Please design the pinion that drives the steering angle sensor of a driverless carrier. It meshes with a steel gear of 96 teeth, module 2.5, 20 degree pressure angle, at a centre distance of 142.5 mm. The gear's face is 20 mm wide; its lower side is the datum. The sensor's plain round shaft is 10 mm across and ends 32 mm above it. A fixed plate lies 6 mm below the datum and a sheet guard 36 mm above. The pinion carries only the sensor's own friction, but a safety relay relies on the angle, so play at the steered wheel should stay under 0.25 degrees. The gear swings 90 degrees each way, with no oil. Sixty a year.

With almost no load, the pinion can be acetal, which runs dry on steel. It is turned, hobbed and slit. The centre distance gives 18 teeth. They are 22 mm wide, so they overlap the gear's face by 1 mm at each side and height errors do not matter.

Its teeth are thinned by 0.15 mm. If the gear's are too, the play is 0.3 mm at 120 mm radius, or 0.14 degrees.

A 14 mm hub above the teeth has 2 mm of wall, is slit across and ends 3 mm under the guard. A bought steel clamp collar of 14 mm bore, 30 mm across and 11 mm wide, closes it on the shaft. The collar sits on the end of the teeth, 1 mm above the gear's face, and ends level with the shaft, so its whole width grips. A set screw would grip the plain shaft through a plastic thread; acetal creeps under the screw's load and the grip fades. The collar's thread is steel, and it presses all round. The grip is still the weak point: the thin acetal under the collar can creep too, and a slip would falsify the angle, so it needs a test, new and aged.

The model, in build123d:

```python
"""Sensor pinion. z = 0 is the lower end of its teeth, 1 mm below the gear's lower side."""

import math
from build123d import *

SIDES = (-1, 1)
Z = Vector(0, 0, 1)
KEYWAY = {5: 2.3, 6: 2.8}
MODULE = 2.5
PINION_N = 18
GEAR_W = 20
BACKLASH = 0.15
PINION_W, PINION_L, PINION_HUB = GEAR_W + 2, 34, 14
GEARMOTORS = {"Steering": dict(d=60, flange=70, pcd=82, bolt=5, pilot=50, gear=66, shaft=14, out=50, key=5, frame=60, motor=58),
              "Lift": dict(d=80, flange=90, pcd=104, bolt=6, pilot=60, gear=66, shaft=20, out=44, key=6, frame=60, motor=100, brake=76),
              "Roller": dict(d=80, flange=90, pcd=104, bolt=6, pilot=60, gear=66, shaft=20, out=55, key=6, frame=70, motor=58, brake=56),
              "Angle": dict(d=38, flange=46, pcd=52, bolt=4, pilot=25, gear=42, shaft=10, out=50, key=0),
              "Traction": dict(gear=18, frame=80, motor=90, brake=87)}


def outline(points):
    """A sketch through corners (u, v) or (u, v, radius)."""
    with BuildSketch(mode=Mode.PRIVATE) as sketch:
        Polygon(*[p[:2] for p in points], align=None)
        for u, v, radius in (p for p in points if len(p) > 2):
            fillet(sketch.vertices().sort_by_distance((u, v, 0))[0], radius)
    return sketch.sketch


def block(xs, ys, zs, mode=Mode.ADD):
    with Locations(tuple((a + b) / 2 for a, b in (xs, ys, zs))):
        Box(*(abs(b - a) for a, b in (xs, ys, zs)), mode=mode)


def boss(d, start, end, points=((0, 0),), plane=Plane.XY, mode=Mode.ADD):
    with Locations(*[plane.location * Pos(u, v, (start + end) / 2) for u, v in points]):
        Cylinder(d / 2, abs(end - start), mode=mode)


def holes(d, points=((0, 0),), plane=Plane.XY, span=(-100, 100)):
    boss(d, *span, points, plane, Mode.SUBTRACT)


def turn(profile):
    """A revolve about z of corners (diameter, z)."""
    revolve(Plane.XZ * outline([(d / 2, *rest) for d, *rest in profile]), Axis.Z)


def gear_teeth(count):
    """Involute teeth of 20 degrees, one of them on +x."""
    pitch = MODULE * count / 2
    base, root, tip = pitch * math.cos(math.radians(20)), pitch - 1.25 * MODULE, pitch + MODULE
    involute = lambda r: math.tan(a := math.acos(min(base / r, 1))) - a
    half = lambda r: (math.pi * MODULE / 2 - BACKLASH) / (2 * pitch) + involute(pitch) - involute(r)
    point = lambda r, a: (r * math.cos(a), r * math.sin(a))
    low, step = max(base, root), 2 * math.pi / count
    radii = [low + (tip - low) * f for f in (0, 0.12, 0.35, 0.65, 1)]
    with BuildSketch(mode=Mode.PRIVATE) as sketch:
        with BuildLine():
            for mid in (k * step for k in range(count)):
                for s in SIDES:
                    Spline([point(r, mid + s * half(r)) for r in radii])
                    if low > root:
                        Line(point(root, mid + s * half(low)), point(low, mid + s * half(low)))
                ThreePointArc(*[point(tip, mid + s * half(tip)) for s in (-1, 0, 1)])
                ThreePointArc(point(root, mid + half(low)), point(root, mid + step / 2), point(root, mid + step - half(low)))
        make_face()
    return sketch.sketch


SLIT = 1.5  # lets a steel clamp collar, 14 x 30 x 11, close the hub on the shaft
unit = GEARMOTORS["Angle"]

with BuildPart() as part:
    extrude(gear_teeth(PINION_N).rotate(Axis.Z, 180 / PINION_N), PINION_W, Z)
    turn([(0, PINION_W), (PINION_HUB, PINION_W), (PINION_HUB, PINION_L - 1), (PINION_HUB - 2, PINION_L), (0, PINION_L)])
    holes(unit["shaft"])
    if unit["key"]:
        block((0, unit["shaft"] / 2 + KEYWAY[unit["key"]]), (-unit["key"] / 2, unit["key"] / 2), (0, PINION_L), Mode.SUBTRACT)  # DIN 6885
    block((-PINION_HUB, PINION_HUB), (-SLIT / 2, SLIT / 2), (PINION_W, PINION_L), Mode.SUBTRACT)

result = part.part
```
